Inside a sealed robot joint, about 3 W from the drive electronics must cross the gap between two plates. This part bridges that gap.

Datum: joint axis, top of the lower plate.

- The upper plate's underside is at 13 mm, set by spacers.
- Heat arrives through the upper plate over |x| = 3 to 10.5, from y = −23.5 to −43.6.
- Two M3 screws pass through at (±7.1, −40.4) and clamp the stack.
- A toothed wheel of 35 mm radius turns about the axis, 0.5 to 2 mm above the lower plate.
- A hexagon spacer, 5 across flats, stands at (14.0, −38.5).
- Nothing may pass 45 mm radius.
- Temperature drop under 3 K. 1,200 a year.

The gap is 13 mm and the free ground is a narrow strip between the turning wheel and the housing, so I fill that strip with solid aluminium. The block is 21 mm wide and runs from y = −36, 1 mm clear of the wheel, to −43.6, where its corners just stay inside 45 mm radius. Its side stops at x = 10.5, short of the spacer.

The screw holes lie 0.6 mm off the block's middle, toward the housing. Unmarked, the block can also be screwed in back to front, and then its corners reach 45.8 mm radius, 0.8 mm too far. So a punched dot, 1.5 mm across, marks the long side that faces the axis.

Less the two Ø3.4 screw holes, 140 mm² remain to conduct. With 167 W/mK the block has 0.013 / (167 × 0.00014) = 0.56 K/W, or 1.7 K at 3 W. Two films of paste, 0.05 mm thick and of 2 W/mK, add 2 × 0.00005 / (2 × 0.00014) = 0.36 K/W, or 1.1 K. That makes 2.7 K from plate to plate, under the 3 K, but only while each film stays under 0.06 mm.

It is milled from 6061 flat bar in two set-ups, and the dot is punched by hand. The height must match the spacers, or the plate bends or the joint opens. The end faces stay bare and take heat paste, and the screws press them together right where the heat crosses.

The part in build123d (millimetres):

```python
"""Large heat block. Fills the gap between lower and upper plate where the heat arrives. Both end faces take heat paste."""

from types import SimpleNamespace as Sizes
from build123d import *

SHOULDER_HEIGHT = 169.2
UPPER_ARM = 425
FOREARM = 392
BASE_ANGLE, SHOULDER_LEAN, ELBOW_BEND = 8, 25, 74
WRIST_PITCH = 90 - SHOULDER_LEAN - ELBOW_BEND  # the tool hangs plumb
CLEAR = {2: 2.4, 2.5: 2.9, 3: 3.4, 4: 4.5, 5: 5.5, 6: 6.6, 8: 9, 10: 11}
LARGE = Sizes(
    name="Large", radius=59, port=70, height=78.4, end=7.4, blend=9, band=2.5,
    cap_top=1.03, cap_wall=2.5, cap_screw=3, cap_screws=((52, 30), (-44, 35)),  # the rear pair stands 5 further out, past the motor
    wall=5, boss=4.5, boss_depth=11, ledge=7.5,
    port_wall=8, pilot=52, port_screw=5, port_circle=40, dowel=4, dowel_at=48,
    flange=9.5, wiper=3, wiper_free_bore=100, spline=86, spline_screw=4, spline_circle=38.5, nose_seal=(22, 28, 4),
    gear=110, gear_length=34, teeth=64, gear_screw=4, gear_screws=(30, 22), gear_circle=51, gear_step=26, brim=4, roller=3.5, cam=(13.5, 25.5),
    seat_play=0.1, sleeve=90, sleeve_flange=5, register=2, shield=4.5, bearing=(25, 37, 7), inner_ring=28.8, seal=(25, 32, 4),
    stator=76, air_gap=45, stack_length=24, winding=3.5, rotor_bore=28, lead_slot=10,
    shaft_bore=20, shaft_end=24, circlip=(22.9, 1.2, 3), tube=(18, 14), hub_bearing=(20, 27, 4), hub_inner_ring=22.6,
    preload_washer=(0.5, 4, 3.35, 200), brake_washer=(0.6, 3, 3.15, 250),  # strip, waves, free height, newtons at work
    star=1.5, clutch=52, clutch_plate=2, land=3, nut=(32, 2.5), brake_spring=2, brake_spring_d=33, pin=4, pin_at=33, solenoid=(16, 20, 8),
    motor_ring=38, output_ring=30, pillar=(3, 13, 10, 5), board_pillar=(3, 10, 8, 5), pillar_circle=41, plate_dowel=20, tie_y=15.5, bundle=6.8)
SMALL = Sizes(
    name="Small", radius=42.5, port=49, height=61.7, end=5.7, blend=5, band=2,
    cap_top=1.08, cap_wall=2, cap_screw=2.5, cap_screws=((37.5, 19.5), (-31.5, 24.5)),  # the rear pair stands 5 further out, past the motor
    wall=4, boss=3.5, boss_depth=9, ledge=6.5,
    port_wall=6, pilot=36, port_screw=3, port_circle=28.5, dowel=3, dowel_at=34,
    flange=7.5, wiper=2.5, wiper_free_bore=72, spline=60, spline_screw=3, spline_circle=27, nose_seal=(15, 21, 3),
    gear=80, gear_length=26.5, teeth=44, gear_screw=3, gear_screws=(25, 18), gear_circle=37, gear_step=19.5, brim=3.5, roller=2.5, cam=(11, 20),
    seat_play=0.06, sleeve=62, sleeve_flange=4, register=1.5, shield=4, bearing=(17, 26, 5), inner_ring=19.9, seal=(17, 23, 3),
    stator=50, air_gap=31, stack_length=14, winding=4, rotor_bore=19, lead_slot=7,
    shaft_bore=13, shaft_end=16, circlip=(15.2, 1, 2.2), tube=(12, 9), hub_bearing=(15, 21, 4), hub_inner_ring=17.2,
    preload_washer=(0.5, 3, 3.2, 100), brake_washer=(0.35, 3, 2.4, 85),
    star=1.2, clutch=32, clutch_plate=1.5, land=2, nut=(23, 2), brake_spring=1.5, brake_spring_d=22, pin=3, pin_at=22.5, solenoid=(13, 16, 6),
    motor_ring=26, output_ring=23, pillar=(2.5, 11, 8, 4), board_pillar=(2.5, 9, 8, 4), pillar_circle=28, plate_dowel=18, tie_y=11.3, bundle=3.6)
SHIELD_PILOT = 1.5
WAVE = 2
RING_WIDTH = 3
PLATE = 3
SHIELD_LIP = 1
RUN_GAP = 0.5
BEARING_FLANGE = 0.8
for s in (LARGE, SMALL):
    s.gear_top = s.flange + s.gear_length
    s.hat = s.gear_top - s.brim
    s.gear_pilot = s.spline + 4
    s.seat = s.gear_top + s.sleeve_flange
    s.pocket = s.flange - s.nose_seal[2]
    s.nose = s.cam[1] + 2  # seal, wave spring and front bearing lie inside the flexspline
    s.spring_at = s.nose + s.seal[2] + 1
    s.front_bearing = s.spring_at + WAVE
    s.floor = s.gear_top + 1
    s.stack = (s.floor + RUN_GAP + s.winding, s.floor + RUN_GAP + s.winding + s.stack_length)
    s.sleeve_top = s.stack[1] + s.winding + 1 + SHIELD_PILOT
    s.shield_top = s.sleeve_top + s.shield
    s.rear_bearing = s.shield_top - s.clutch_plate - SHIELD_LIP - s.bearing[2]
    s.flats = s.nose_seal[0] + 0.1
    s.star_at = s.shield_top + RUN_GAP
    s.clutch_at = (s.star_at - s.clutch_plate, s.star_at + s.star)
    s.ring_at = s.clutch_at[1] + s.clutch_plate + s.brake_spring
    s.circlip_at = s.cam[0] - s.circlip[1]
    s.nut_at = s.ring_at + RING_WIDTH
    s.shaft_top = s.nut_at + s.nut[1]
    s.pin_tip = s.clutch_at[1] + RUN_GAP
    s.throw = s.pin_tip - s.shield_top + 1
    s.plate_at = s.shield_top + s.pillar[1]
    s.plate_top = s.plate_at + PLATE
    s.hub_at = s.plate_at - BEARING_FLANGE
    s.collar_at = s.plate_top + RUN_GAP + RING_WIDTH
    s.board_at = s.plate_top + s.board_pillar[1]
    s.journal = s.tube[0] - 1
    s.ring_seat = s.hub_bearing[0] + 1.5
    s.motor_head_at = s.motor_ring / 2 + 3.5
    s.output_head_at = s.output_ring / 2 + 4
LARGE.sockets = dict(J1=(-26, LARGE.tie_y), J2=(-26, -LARGE.tie_y), J3=(0, 31), J4=(30, 15), J5=(-15, -29), J6=(0, -29), J7=(-27.5, 3))
SMALL.sockets = dict(J1=(-18.5, 10), J2=(-17, -SMALL.tie_y), J3=(-1, 22), J4=(22, 11.2), J5=(-10, -20.5), J6=(0, -18))
LARGE.pins = {**dict.fromkeys(("J1", "J2"), "+48V " * 4 + "CANH " + "GND " * 4 + "CANL"), "J7": "+48V_WRIST +48V_WRIST CANH GND GND CANL"}
SMALL.pins = {"J1": "+48V +48V CANH +48V_TOOL GND GND CANL GND", "J2": "+48V +48V CANH GND GND CANL"}
LARGE.stage, SMALL.stage = (8.4, 7.6, -14.5), (6, 4.5, -10.2)
SPREADER_FEET = (21, -43.6, 3.5)
SPREADER_ANGLES = (260, 280)
HEAT_BLOCK_IN = -36
HEAT_BLOCK_DOT = 1.5  # diameter of the punched dot on the side that faces the axis
RIM_OFFSET = 0.175
FOOT_HEIGHT = SHOULDER_HEIGHT - LARGE.height
BED = (317, 277, 20)
TO_X = Rot(0, 90, 0) * Rot(0, 0, 180)


def polar(radius, angle, z=0):
    return Rot(0, 0, angle) * Pos(radius, 0, z)


def corners(length, width):
    return [(i * length / 2, j * width / 2) for i, j in ((1, 1), (-1, 1), (-1, -1), (1, -1))]


def port_of(s):
    """The side port's face, z pointing out of it."""
    return Pos(s.port, 0, s.height) * TO_X


def rim_of(s, height=0):
    """The oblique face that the cap sits on."""
    return Plane((0, 0, height), x_dir=(1, 0, 1), z_dir=(-1, 0, 1)).offset(RIM_OFFSET * s.radius)


def spreader_screws(s, z=0):
    """Places of the two clamp screws. The small joints have none."""
    return [polar(s.pillar_circle, angle, z) for angle in SPREADER_ANGLES if s is LARGE]


ELBOW_PORTS = [Pos(0, 0, -LARGE.port) * Rot(0, 180, 0), Pos(LARGE.port, 0, 0) * TO_X]
FOOT = Pos(0, 0, BED[2])
FOOT_PORT = Pos(0, 0, FOOT_HEIGHT) * Rot(0, 0, 180)
OUT1 = FOOT * FOOT_PORT
J1 = OUT1 * Rot(0, 0, BASE_ANGLE + 90)
OUT2 = J1 * port_of(LARGE)
J2 = OUT2 * Rot(0, 0, -SHOULDER_LEAN)
J3 = J2 * Pos(UPPER_ARM, 0, 0) * Rot(0, 0, 180)
OUT3 = J3 * Rot(0, 0, -ELBOW_BEND)
ELBOW = OUT3 * ELBOW_PORTS[0].inverse()
J4 = ELBOW * Pos(FOREARM, 0, -SMALL.height) * Rot(0, 0, 180)
OUT4 = J4 * Rot(0, 0, WRIST_PITCH)
J5 = OUT4 * port_of(SMALL).inverse()
OUT5 = J5 * Rot(0, 0, -90)
J6 = OUT5 * port_of(SMALL).inverse()
OUT6 = J6 * Rot(0, 0, 180 - BASE_ANGLE)


def rounded(outline):
    """A sketch from corners (x, y, radius)."""
    with BuildSketch() as sketch:
        Polygon(*[(x, y) for x, y, _ in outline], align=None)
        for x, y, r in outline:
            if r:
                fillet(sketch.vertices().sort_by_distance((x, y, 0))[0], r)
    return sketch.sketch


def heat_block_outline():
    (width, end, _), start = SPREADER_FEET, HEAT_BLOCK_IN
    return [(x, (start + end) / 2 + y, 1) for x, y in corners(width, start - end)]


LARGE.housings, LARGE.outputs = [J1, J2, J3], [OUT1, OUT2, OUT3]
SMALL.housings, SMALL.outputs = [J4, J5, J6], [OUT4, OUT5, OUT6]
LARGE.ports = [OUT1, OUT2, J2 * port_of(LARGE), J3 * port_of(LARGE), OUT3, ELBOW * ELBOW_PORTS[1]]
SMALL.ports = [J4 * port_of(SMALL), OUT4, OUT5, OUT6]
LARGE.rims = [frame * rim_of(LARGE, LARGE.height).location for frame in LARGE.housings] + [ELBOW * rim_of(LARGE).location]
SMALL.rims = [frame * rim_of(SMALL, SMALL.height).location for frame in SMALL.housings]

s, plan = LARGE, rounded(heat_block_outline())
with BuildPart() as part:
    extrude(plan, s.pillar[1])
    with Locations(*spreader_screws(s)):
        Hole(CLEAR[s.pillar[0]] / 2)
    with Locations(Pos(0, HEAT_BLOCK_IN, s.pillar[1] / 2) * Rot(90, 0, 0)):  # back to front, the corners would stand out too far
        Cone(HEAT_BLOCK_DOT / 2, 0, HEAT_BLOCK_DOT / 2, align=(Align.CENTER, Align.CENTER, Align.MIN), mode=Mode.SUBTRACT)

result = part.part
```
